We need the flange of a fibre feedthrough that closes a CF40 port on a 304 stainless ultra-high-vacuum chamber. Take the air face as z = 0.
- Port side, to ISO 3669: sealing face at z = 12.7, outside 69 to 70 mm, six 6.7 mm holes on 58.7. Recess 48.3 mm, knife tip on 41.9 and 0.65 under the face, outer flank 20°. Copper gasket 48.15 x 37 x 2 mm. Helium must reach the gasket's rim for leak tests.
- Centre: a 430 stainless tube, 6.47 mm outside with a 0.94 mm wall, passes right through and must be joined vacuum-tight, with no closed pocket towards the chamber. Its 7.6 mm collar stands 0.05 mm clear of the air face, on the air side.

The atmosphere presses with 140 N. Bakes reach 250 °C, where 304 outgrows 430 by 6.8 ppm/K. We build 500 a year.

The chamber is 304, so I use 304 too: the knife edge then grows with its partner and doesn't creep across the copper. The blank is turned, with recess, knife tip and flank in one chucking so that they run true. The bolt holes, weld groove and slots are milled.

The tube is the awkward neighbour. At 250 °C the bore outgrows it by 3.25 × 6.8 ppm × 230 = 0.005 mm on the radius. A solid edge would put that into the weld. A ring groove 3 wide and 2.5 deep leaves a lip 0.85 mm thick, which can give and which melts evenly with the 0.94 mm tube wall. The lip ends level with the recess floor, so the weld faces the chamber and the gap behind it opens to air. The bore is 6.5, which leaves 0.03 mm of play for a weld without filler.

Two slots, 1.5 wide and 0.8 deep, run between bolt holes from rim to recess and carry helium to the gasket. A 0.75 mm radius joins flank and recess wall.

The model, in FreeCAD:

```python
"""Flange. Air face on z = 0, sealing face up."""

from math import radians, tan
import FreeCAD as App
import Part
from FreeCAD import Vector

FLANGE_D, FLANGE_T, RIM_CHAMFER = 69.3, 12.7, 0.6
RIM_GROOVE_Z, RIM_GROOVE_W, RIM_GROOVE_DEPTH = FLANGE_T / 2, 1.2, 0.4
BOLTS, BOLT_CIRCLE, BOLT_HOLE_D, BOLT_START, BOLT_CHAMFER = 6, 58.7, 6.7, 30, 0.15
RECESS_D, FLOOR_DEPTH = 48.3, 1.2  # seat of the copper gasket
KNIFE_D, KNIFE_DEPTH, KNIFE_LAND, KNIFE_FLANK, KNIFE_BACK = 41.9, 0.65, 0.1, 20, 70
ROOT_R = 0.75  # where the hidden flank meets the wall, clear of the gasket
LEAK_W, LEAK_DEPTH = 1.5, 0.8  # two grooves lead helium to the gasket
LIP_D, LIP_H, MOAT_W = 8.2, 2.5, 3  # a ring groove leaves a thin weld lip, which gives as the flange outgrows the tube
FLANGE_BORE = 6.5
FLOOR_Z, KNIFE_Z = FLANGE_T - FLOOR_DEPTH, FLANGE_T - KNIFE_DEPTH
ROOT_Z = KNIFE_Z - (RECESS_D - KNIFE_D) / 2 * tan(radians(KNIFE_FLANK))
LAND_D = KNIFE_D - 2 * KNIFE_LAND
FLOOR_D = LAND_D - 2 * (KNIFE_Z - FLOOR_Z) / tan(radians(KNIFE_BACK))
LEAD_IN = 0.3

ORIGIN, AXIS = Vector(0, 0, 0), Vector(0, 0, 1)


def half(*corners):
    """Corners of a turned section, given as diameter and height."""
    return [Vector(d / 2, 0, z) for d, z in corners]


def rims(part, d, *heights):
    """The circular edges of one diameter at these heights."""
    return [e for e in part.Edges if isinstance(e.Curve, Part.Circle)
            and abs(2 * e.Curve.Radius - d) < 0.001 and any(abs(e.Curve.Center.z - z) < 0.001 for z in heights)]


section = half((FLANGE_BORE, 0), (FLANGE_D, 0), (FLANGE_D, RIM_GROOVE_Z - RIM_GROOVE_W / 2),
               (FLANGE_D - 2 * RIM_GROOVE_DEPTH, RIM_GROOVE_Z), (FLANGE_D, RIM_GROOVE_Z + RIM_GROOVE_W / 2),
               (FLANGE_D, FLANGE_T), (RECESS_D, FLANGE_T), (RECESS_D, ROOT_Z), (KNIFE_D, KNIFE_Z),
               (LAND_D, KNIFE_Z), (FLOOR_D, FLOOR_Z),
               (LIP_D + 2 * MOAT_W, FLOOR_Z), (LIP_D + 2 * MOAT_W, FLOOR_Z - LIP_H),
               (LIP_D, FLOOR_Z - LIP_H), (LIP_D, FLOOR_Z), (FLANGE_BORE, FLOOR_Z))
flange = Part.Face(Part.makePolygon(section + section[:1])).revolve(ORIGIN, AXIS, 360)
flange = flange.makeFillet(ROOT_R, rims(flange, RECESS_D, ROOT_Z))
flange = flange.makeChamfer(RIM_CHAMFER, rims(flange, FLANGE_D, 0, FLANGE_T))
flange = flange.makeChamfer(LEAD_IN, rims(flange, FLANGE_BORE, 0))

hole = Part.makeCylinder(BOLT_HOLE_D / 2, FLANGE_T, Vector(BOLT_CIRCLE / 2, 0, 0))
flange = flange.cut([hole.rotated(ORIGIN, AXIS, BOLT_START + i * 360 / BOLTS) for i in range(BOLTS)])
flange = flange.makeChamfer(BOLT_CHAMFER, rims(flange, BOLT_HOLE_D, 0, FLANGE_T))

# each leak groove has a round inner end and runs out through the rim
r, inner, outer = LEAK_W / 2, RECESS_D / 2, (FLANGE_D + LEAK_W) / 2
end = Part.Arc(Vector(inner, r, FLANGE_T), Vector(inner - r, 0, FLANGE_T), Vector(inner, -r, FLANGE_T)).toShape()
sides = Part.makePolygon([Vector(inner, -r, FLANGE_T), Vector(outer, -r, FLANGE_T),
                          Vector(outer, r, FLANGE_T), Vector(inner, r, FLANGE_T)])
leak = Part.Face(Part.Wire([end] + sides.Edges)).extrude(Vector(0, 0, -LEAK_DEPTH))
flange = flange.cut([leak, leak.rotated(ORIGIN, AXIS, 180)])

result = flange
Part.show(result)
```
